The arm shaft of a pneumatic clamp turns in two bearings, one in each aluminium housing half. This is that bearing.

- Shaft journal: 19.96 mm diameter, hardened and ground.
- Housing seat: 23 mm diameter, from 9.5 to 14 mm off the clamp's middle plane, with a 30.5 mm recess in front of it.
- An O-ring lies directly behind, from 14 mm outward.
- The crank's side face turns 7.9 mm off the middle plane and must be held sideways with about 0.1 mm of play.
- Load up to 7.6 kN when the clamp is shut; the shaft swings 105° in a second, lightly loaded.
- Greased once, for life.
- 6,000 a year.

The load is high but almost static, and the swing is slow, so a greased plain bearing is enough. Over the 5.6 mm of bore left behind the chamfer, 7.6 kN gives 7,600 / (20 x 5.6) = 68 MPa, which calls for solid phosphor bronze.

A 30 mm flange, 1.5 mm thick, sits on the recess's floor and puts its face 8 mm off the middle plane. That leaves the crank 0.1 mm a side. The sleeve ends at 14 mm, where it closes the O-ring's groove.

The outside is 23.06 mm for a press fit. Pressing closes the bore, so it is turned to 20.05 mm and ends at about 20. Seat and bore are turned in one chucking, which keeps them concentric without reaming after assembly. A small chamfer starts the bush in its seat.

CAD program (CadQuery, mm):

```python
"""Shaft bush."""

import cadquery as cq

BUSH_D, BUSH_END, BUSH_FLANGE = 23, 14, (30, 8, 9.5)  # the bush's seat; its flange's diameter and two faces
BUSH_TIGHT, BUSH_BORE = 0.06, 20.05  # pressing closes the bore to 20


def revolved(profile):
    """A solid about z from its half section (radius, z)."""
    return cq.Workplane("XZ").polyline(profile).close().revolve(360, (0, 0), (0, 1))


def shaft_bush_profile():
    """Outside and bore, each from the flange's thrust face out."""
    flange, r, bore = BUSH_FLANGE[0] / 2, (BUSH_D + BUSH_TIGHT) / 2, BUSH_BORE / 2
    back, length = BUSH_FLANGE[2] - BUSH_FLANGE[1], BUSH_END - BUSH_FLANGE[1]
    return [(flange, 0), (flange, back), (r, back), (r, length - 0.5), (r - 0.3, length)], [(bore + 0.4, 0), (bore, 0.4), (bore, length)]


outside, bore = shaft_bush_profile()
result = revolved(outside + bore[::-1])
```
